- Closes the free end of a hollow boom that carries a slide on one side face. 40 a year.
- Datum: the boom's vertical centre plane (x) and its underside (z). The box is 550 wide and 590 high, with 8 mm walls.
- On the +x face, two flat bars under the slide's rails end flush with the box: z 5 to 105 and z 445 to 585. With their cast seats they reach x 295, where the rails' feet lie.
- The guide blocks are pushed onto the rails from this end, so nothing may stand beyond x 295 there.
- The slide's outer guide blocks come to 125 from the tip, measured to their centres, and the slide twists the boom with 6.4 kN·m. The nearest inner diaphragm is 664 away.
- Spatter and dust must stay out.

The last 664 mm of the box have no diaphragm, yet the slide works right up to the end. The end plate therefore has to keep the section square as well as shut the boom, so it has no opening.

The twist itself is a light load: 6.4 × 10⁶ / (2 × 542 × 582) = 10 N per mm of seam. A 12 mm S355 plate, half as thick again as the walls, takes that easily and gives the end weld something to bite on.

The outline follows the box, 550 × 590, with two ears on the +x side that reach out to 295. They cover the ends of the rail bars and their seats, with 5 mm to spare on the side toward the middle. They stop level with the rails' feet, so the guide blocks still slide on. Between the ears the edge returns to the wall. It is one laser contour without holes.

The model, in CadQuery:

```python
"""Boom tip plate, lying flat: x is the brief's x, and y is its z. The face against the box lies on z = 0."""

import cadquery as cq

BED = 4
BOOM_LOW = 4500
BOOM_X = 275
BOOM_H = 590
BOOM_END_T = 12
BOOM_TOP = BOOM_LOW + BOOM_H
PAD_BAR = 16  # the flat bars under the slide's rails
PAD_T = PAD_BAR + BED
Y_PADS = ((BOOM_LOW + 5, 100), (BOOM_TOP - 145, 140))  # lower edge, height

ear, low, high = BOOM_X + PAD_T, Y_PADS[0][1] + 10, BOOM_H - Y_PADS[1][1] - 10

result = (
    cq.Workplane("XY")
    .polyline([(-BOOM_X, 0), (ear, 0), (ear, low), (BOOM_X, low), (BOOM_X, high), (ear, high), (ear, BOOM_H), (-BOOM_X, BOOM_H)])
    .close()
    .extrude(BOOM_END_T)
)
```
